Please design the middle section of a waterproof steering servo's case. It joins two moulded covers and carries off the motor's heat. 60,000 a year.

Datum: centre of the lower face, X along, Y across, Z up.
- Both covers: outline 40 x 20 mm, corners R1, 21 mm apart. Their locating lips, 0.8 mm thick, reach 0.9 mm in, with outer faces at X = 18.7 and Y = ±8.7. Those at Y = ±8.7 run from X = -14.95 to 1; the two at X = 18.7 are 1.8 mm long, centred on Y = ±5.
- A 0.6 mm O-ring presses on each end face, 0.8 mm inside the edge, from a groove 0.75 mm wide.
- Motor: 16 mm diameter, 18.5 long, axis at X = 10.6, lowered in from the top, front flush with the top face. Heat: 0.8 W lasting, 6.5 W at stall.
- Sensor at X = -10: 16.8 mm across Y, in the top 7 mm.
- Four 1.7 mm screws run through on 34.9 x 14.9 mm and clamp with 95 N each.
- Two 0.8 mm wires pass from the motor's rear to the sensor side.

Outside: mud and water.

Heat, and an outline that stays the same from end to end, point to extruded 6063-T6, sawn and faced to 21 mm.

Apart from the motor's lead-in, the outer walls are at least 1.2 mm. That just covers the O-ring's groove, whose inner edge lies 0.8 + 0.375 = 1.175 mm in, and it puts the inner faces 0.1 mm outside the lips. The motor lies in a 16.2 mm cradle, which leaves 0.1 mm for heat paste. A 1.2 mm wall parts it from the sensor's bay.

The two screw channels at the sensor end are 2.3 mm wide and open into the bay through 1.4 mm gaps, so the die needs no separate thin cores. The two at the motor end open into the cradle.

Only two features need cutting: a 0.25 mm lead-in at the cradle's top for the motor, and a notch 4 x 2.2 mm at the bottom of the cradle's wall for the two wires.

The model, in CadQuery:

```python
"""Middle case."""

import cadquery as cq

LENGTH, WIDTH, CORNER_R = 40, 20, 1
CASE_Z = 5
DECK_Z = 26
OUTPUT_X = -10
LEAD_IN = 0.3
CASE_WALL, CRADLE_PLAY, CHANNEL_D, PORT_R, PORT_GAP = 1.2, 0.2, 2.3, 2.3, 1.4
WIRE_WAY_W, WIRE_WAY_H = 4, 2.2  # through the cradle, for the motor's wires
SCREW_PITCH = (34.9, 14.9)
# gears: module, teeth
MOTOR_PINION, FIRST_WHEEL = (0.3, 10), (0.3, 54)
THIRD_PINION, OUTPUT_WHEEL = (0.4, 13), (0.4, 42)


def centres(pinion, wheel):
    module, teeth = pinion
    return module * (teeth + wheel[1]) / 2


CENTRE_X = OUTPUT_X + centres(THIRD_PINION, OUTPUT_WHEEL)
MOTOR_X = CENTRE_X + centres(MOTOR_PINION, FIRST_WHEEL)
MOTOR_D = 16
ON_FLOOR = (True, True, False)


def case_section(cradle_d, height):
    """The extruded profile: a sleeve with the motor cradle and four screw channels."""
    inner_x, inner_y = LENGTH / 2 - CASE_WALL, WIDTH / 2 - CASE_WALL
    screw_x, screw_y = SCREW_PITCH[0] / 2, SCREW_PITCH[1] / 2
    ports = (
        cq.Workplane("XY")
        .pushPoints([(-screw_x - PORT_R, side * (screw_y + PORT_R)) for side in (-1, 1)])
        .rect(4 * PORT_R, 4 * PORT_R)
        .extrude(height)
        .edges("|Z")
        .fillet(PORT_R)
    )
    bay = (
        cq.Workplane("XY")
        .center((MOTOR_X - inner_x) / 2, 0)
        .rect(MOTOR_X + inner_x, 2 * inner_y)
        .extrude(height)
        .cut(
            cq.Workplane("XY")
            .center(MOTOR_X, 0)
            .circle((MOTOR_D + CRADLE_PLAY) / 2 + CASE_WALL)
            .extrude(height)
        )
        .cut(ports)
        .edges("|Z")
        .edges(">X")
        .fillet(0.8)
    )
    channel = (
        cq.Workplane("XY")
        .circle(CHANNEL_D / 2)
        .extrude(height)
        .union(cq.Workplane("XY").box(2 * PORT_R, PORT_GAP, height, centered=(False, True, False)))
    )
    for side in (-1, 1):
        bay = bay.union(
            channel.rotate((0, 0, 0), (0, 0, 1), -side * 45).translate((-screw_x, side * screw_y, 0))
        )
    cradle = (
        cq.Workplane("XY")
        .center(MOTOR_X, 0)
        .circle(cradle_d / 2)
        .extrude(height)
        .union(
            cq.Workplane("XY")
            .center(inner_x - CHANNEL_D / 2, 0)
            .rect(CHANNEL_D, 2 * screw_y)
            .extrude(height)
        )
        .union(
            cq.Workplane("XY")
            .pushPoints([(inner_x - CHANNEL_D / 2 - 0.05, side * screw_y) for side in (-1, 1)])
            .circle(CHANNEL_D / 2 + 0.05)
            .extrude(height)
        )
    )
    return (
        cq.Workplane("XY")
        .rect(LENGTH, WIDTH)
        .extrude(height)
        .edges("|Z")
        .fillet(CORNER_R)
        .cut(bay)
        .cut(cradle)
    )


cradle_r = (MOTOR_D + CRADLE_PLAY) / 2
case = case_section(2 * cradle_r, DECK_Z - CASE_Z)

# lead-in for the motor, which is lowered in from the top
lead_in = cq.Solid.makeCone(
    cradle_r - 0.05, cradle_r + 0.25, LEAD_IN, pnt=cq.Vector(MOTOR_X, 0, DECK_Z - CASE_Z - LEAD_IN)
)
case = case.cut(cq.Workplane(obj=lead_in))

# way for the motor's wires
case = case.cut(
    cq.Workplane("XY", origin=(MOTOR_X - cradle_r, 0, 0)).box(
        4 * CASE_WALL, WIRE_WAY_W, WIRE_WAY_H, centered=ON_FLOOR
    )
)

result = case
```
